- Turns fuel vapour from a side tube up into the jet of a stove, and houses a loose cleaning needle.
- Heights from the top face, which is pressed against the shoulder where an 11 mm bore narrows to 9 mm. The piece enters through an M12 x 1 thread, 10.9 mm clear. A stud presses on its underside at -14.
- Side tube: 3.2 mm outside, 2.2 mm bore, joined at -10.8, square to the axis.
- Jet: M5 x 0.5, 6.5 mm long, 3 mm bore, sealing on the top face. Its tightening torque must be held.
- Needle weight: 2 mm square, with a 1.5 mm tail that rests 12.45 mm down.
- A loose 1.2 mm cable in the side tube must not get past the joint.
- 300 °C, 4 bar proof.
- 50,000 a year.

No ordinary rubber survives 300 °C, so the side tube is silver-brazed and the jet seals on bare metal. Brass C360 suits both, and turns quickly from bar.

The body is 10.8 mm across, which just passes the M12 thread, and 14 mm long. A 3 mm chamber, 12 mm deep, guides the needle weight's corners; its drill point forms the floor and leaves 1.1 mm below. The M5 thread is 7.3 mm deep, so the jet's shoulder seats before the thread ends.

The socket for the tube is 3.3 mm wide and 2.5 mm deep, with a 0.05 mm gap all round for braze. From it a 1.4 mm hole leads into the chamber, 0.9 mm above the socket's centre. The cable can move only 0.5 mm off centre in its tube, so it stops beside the hole. Two flats, 9 mm apart and 6 mm long, take a spanner.

The model, in FreeCAD:

```python
"""Elbow."""

import FreeCAD as App
import Part
from FreeCAD import Vector
from math import radians, tan

ELBOW_TOP = -23.5
INLET_Z = -34.3
DRILL_POINT, COUNTERSINK = 118, 0.2
JET_THREAD = 5
CHAMBER_D = 3
CHAMBER_DEPTH = 12
ELBOW_D, ELBOW_H, ELBOW_CHAMFER = 10.8, 14, 0.3
ELBOW_AF, ELBOW_FLAT_L = 9, 6  # a spanner holds it against the jet's torque
INLET_D, INLET_RISE = 1.4, 0.9  # off centre, so that the cleaning cable stops beside it
ELBOW_THREAD_L, ELBOW_CORE, ELBOW_CORE_L = 7.3, 4.5, 8.1
SOCKET_D, SOCKET_L = 3.3, 2.5  # brazed sockets


def point_depth(d, angle=DRILL_POINT):
    return d / 2 / tan(radians(angle / 2))


def revolved(points, axis):
    wire = Part.makePolygon([Vector(x, 0, z) for x, z in points + points[:1]])
    return Part.Face(wire).revolve(Vector(0, 0, 0), axis, 360)


floor = ELBOW_D / 2 - SOCKET_L
inlet_z = INLET_Z - ELBOW_TOP

elbow = revolved([
    (0, -ELBOW_H), (ELBOW_D / 2 - ELBOW_CHAMFER, -ELBOW_H), (ELBOW_D / 2, -ELBOW_H + ELBOW_CHAMFER),
    (ELBOW_D / 2, -ELBOW_CHAMFER), (ELBOW_D / 2 - ELBOW_CHAMFER, 0),
    (JET_THREAD / 2 + COUNTERSINK, 0), (JET_THREAD / 2, -COUNTERSINK),
    (JET_THREAD / 2, -ELBOW_THREAD_L), (ELBOW_CORE / 2, -ELBOW_THREAD_L), (ELBOW_CORE / 2, -ELBOW_CORE_L),
    (CHAMBER_D / 2, -ELBOW_CORE_L - point_depth(ELBOW_CORE - CHAMBER_D)), (CHAMBER_D / 2, -CHAMBER_DEPTH),
    (0, -CHAMBER_DEPTH - point_depth(CHAMBER_D)),
], Vector(0, 0, 1))

flats = [
    Part.makeBox(ELBOW_D, ELBOW_D, ELBOW_FLAT_L, Vector(-ELBOW_D / 2, y, -ELBOW_FLAT_L))
    for y in (ELBOW_AF / 2, -ELBOW_AF / 2 - ELBOW_D)
]

socket = revolved([
    (floor - point_depth(SOCKET_D), 0), (floor, SOCKET_D / 2), (ELBOW_D, SOCKET_D / 2), (ELBOW_D, 0),
], Vector(1, 0, 0))
socket.translate(Vector(0, 0, inlet_z))

inlet = Part.makeCylinder(INLET_D / 2, ELBOW_D, Vector(0, 0, inlet_z + INLET_RISE), Vector(1, 0, 0))

result = elbow
for tool in flats + [socket, inlet]:
    result = result.cut(tool)

Part.show(result)
```
